At each end of a scissor lift's arms, a roller or block turns on a sleeve over a fixed pin. This part closes the free end. Datum: the sleeve's end face, positive outward.

- Sleeve: 70 outside, 60 bore with a 0.5 chamfer at its mouth. The pin stops 7.5 inside it.
- Two M10 screws come through the pin at 19 either side of its axis and end 10.5 beyond the datum. They must clamp the sleeve, not the pin.
- The bronze bush on the sleeve, 80 outside, ends 0.5 short of the datum and must be kept on.
- On two pins this part runs in a level slot, 94 high, in a plate that begins 4 beyond the datum. There it holds the deck down with up to 22 kN.
- On one pin an encoder's shaft screws in on the axis, with M10 thread 10 long.
- 96 a year; greasy, indoors.

One disc serves all eight pins, so it takes on every job at once. It is turned from S355 bar, 90 across and 12 thick. That overlaps the 80 bush by 5 all round and runs in the 94 slot with 2 free above and below; it reaches 8 mm into the plate and, less the 1 mm chamfer on its outer edge, bears there on 7 mm of its rim.

A 3 mm spigot centres it in the sleeve and stays 4.5 short of the pin, so the screws pull on the sleeve alone. The spigot also takes the 22 kN: on the 1.5 mm left between its own lead-in and the sleeve's chamfer that is about 244 MPa, before counting the clamping friction.

With the spigot the disc is 15 thick at the threads, and the screws hold in 13.5 of it, ending 1.5 below the outer face. A third M10 thread on the axis takes the encoder. It is in every piece, so there is no special one to stock or mix up.

The part in CadQuery (millimetres):

```python
"""Pin keeper. It lies on the sleeve's end, z = 0, with its spigot in the bore."""

import cadquery as cq

LEAD = 1  # lead-in chamfer of bores and shaft ends
RUN = 0.06
END_SEAT = 60
KEEPER_D, KEEPER_T, KEEPER_SPIGOT = 90, 12, 3
KEEPER_HOLES = [(-19, 0), (19, 0)]

KEEPER_TAPS = [*KEEPER_HOLES, (0, 0)]  # the middle one is for the encoder's shaft

keeper = (
    cq.Workplane("XY")
    .circle(KEEPER_D / 2)
    .extrude(KEEPER_T)
    .union(cq.Workplane("XY").circle((END_SEAT - RUN) / 2).extrude(-KEEPER_SPIGOT))
    .faces("<Z or >Z")
    .edges()
    .chamfer(LEAD)
    .cut(
        cq.Workplane("XY", origin=(0, 0, -KEEPER_SPIGOT))
        .pushPoints(KEEPER_TAPS)
        .circle(10 / 2)
        .extrude(KEEPER_SPIGOT + KEEPER_T)
    )
)

result = keeper
```
